- Job: closes the underside of a box beam at the rear end of a transfer cart's frame.
- Datum: y along the cart from its middle, z up from the floor.
- Two upright webs, with inner faces 80 mm apart. From y 950 rearward they reach from z 410 up to the deck at z 502. Just ahead of that they reach down to z 330.
- A slanted closing plate comes up from below and ends level at z 410, from y 910 to 931.
- The end beam's face is at y 1425.
- On a level floor the beam end bends with about 7.7 kN m near y 950, underside in tension.
- A spring buffer with a 30 mm nose pushes up on the underside with up to 24 kN, at y 1100, centred 15 mm from one web.
- Above it, a rib spans the gap between the webs at y 1100, welded to the web nearer the buffer. The other web goes on next, and the deck closes the box last. Two stop blocks, 80 x 50 mm, are welded under the piece at y 967.5 and 1232.5.
- Indoors, painted with the frame. 100 a year.

The webs fix the width at 80 mm, which is a stock flat bar, so the piece only needs sawing to length. It runs 520 mm, from y 905 to the end beam. Its front end reaches 5 mm past the slanted plate, which leaves a ledge for the weld.

At 20 mm thick, the bar carries the buffer even without the rib's help. With 24 kN at 15 mm from one web, the bending moment across the 80 mm gap is 24 kN x 15 x 65 / 80 = 0.29 kN m. If only a 60 mm strip of 20 mm bar carries it, the stress is 73 MPa, well below the yield of S355. The same 80 x 20 section serves as the tension flange of the shallow beam end. There are no holes; it is welded to both webs, flush with their lower edges from y 950 rearward. Both webs get a fillet inside the box, laid from above before the deck goes on.

The part in OpenSCAD (millimetres):

```openscad
// Rear flange, centred on the origin, which lies at y 1165, z 420 on the cart; x runs rearward along the cart, z up.

$fn = 96;

LENGTH = 3000;
LOW = 50;
OVERHANG = 5;
END_Y = LENGTH / 2 - OVERHANG;
END_BEAM = 70;
END_BEAM_Y = END_Y - END_BEAM;
WEB_T = 20;
FLANGE_T = 20;
BEAM_IN = 270;
BEAM_OUT = 390;
KNEE_Y = 800;
KNEE_ANGLE = 20;
BEAM_END_LOW = 410;  // height of the underside of the beam's rear end
FLANGE_W = BEAM_OUT - BEAM_IN - 2 * WEB_T;
KNEE_SLOPE = tan(KNEE_ANGLE);
KNEE_TOP = KNEE_Y + (BEAM_END_LOW - LOW) * KNEE_SLOPE;
END_FLANGE_Y = round(KNEE_TOP) - 26;
length = END_BEAM_Y - END_FLANGE_Y;
w = FLANGE_W;
t = FLANGE_T;

cube([length, w, t], center = true);
```
